When the puzzle cube is pried open along a face diagonal, a plain black ABS wall comes into view. Give it artwork.

The wall is an obtuse triangle. Its 84.9 mm base is the diagonal, its tip lies 30 mm above the middle of the base, and heights here count from the base. A weld between the block's two halves runs along the wall at 1.48 mm and may leave a little flash. At 28 mm the tip is cut off flat, with a moulding gate on the flat.

An identical wall faces this one when the cube is shut, 0.4 mm away, and carries the same artwork. Magnets pull the two together, and fingertips enter from the base. This wall is no hinge, so nothing has to bend. Twelve go on each cube, at 300,000 cubes a year.

Nothing flexes here, so a plain printed PET film with acrylic adhesive will do. At 0.1 mm on each of the two walls, it leaves 0.2 mm free when the cube shuts. A steel-rule die cuts it.

The base edge decides most. Fingers come in there, and film laid over weld flash would not stick down. So the film starts at 2.5 mm, 1 mm above the weld.

The sloping sides are drawn in by 1.2 mm to stay off the block's rounded edges. With straight sides the tip would reach 28.5 mm and hang over the flat at 28 mm. A 6 mm radius brings it down to about 27.2 mm, and a blunt tip is also harder to lift. The two sharp corners at the base have 0.8 mm radii.

CAD program (FreeCAD, mm):

```python
"""Seam film."""

from math import hypot, sqrt

import FreeCAD as App
import Part
from FreeCAD import Vector

EDGE = 60
HALF = EDGE / 2
SLANT = EDGE / sqrt(2)  # half the wall's base
FILM = 0.1
WALL_MARGIN = 1.2  # along the sloping sides
WELD_MARGIN = 2.5  # from the wall's base; keeps the film clear of the weld
FILM_CORNER_R = 0.8
SEAM_TIP_R = 6


def triangle(half_base, height, from_base, from_sides):
    """Corners (x, y) of an isosceles triangle on the x axis, with its sides drawn in."""
    tip = height - from_sides * hypot(half_base, height) / half_base
    x = (tip - from_base) * half_base / height
    return [Vector(-x, from_base, 0), Vector(x, from_base, 0), Vector(0, tip, 0)]


def upright_edges(shape, corners):
    """The film's upright edges at the given corners."""
    middles = [corner + Vector(0, 0, FILM / 2) for corner in corners]
    return [e for e in shape.Edges if any(e.CenterOfMass.isEqual(m, 1e-5) for m in middles)]


SEAM_FILM = triangle(SLANT, HALF, WELD_MARGIN, WALL_MARGIN)

outline = Part.makePolygon(SEAM_FILM + SEAM_FILM[:1])
sticker = Part.Face(outline).extrude(Vector(0, 0, FILM))
sticker = sticker.makeFillet(SEAM_TIP_R, upright_edges(sticker, SEAM_FILM[2:]))
sticker = sticker.makeFillet(FILM_CORNER_R, upright_edges(sticker, SEAM_FILM[:2]))

result = sticker
Part.show(result)
```
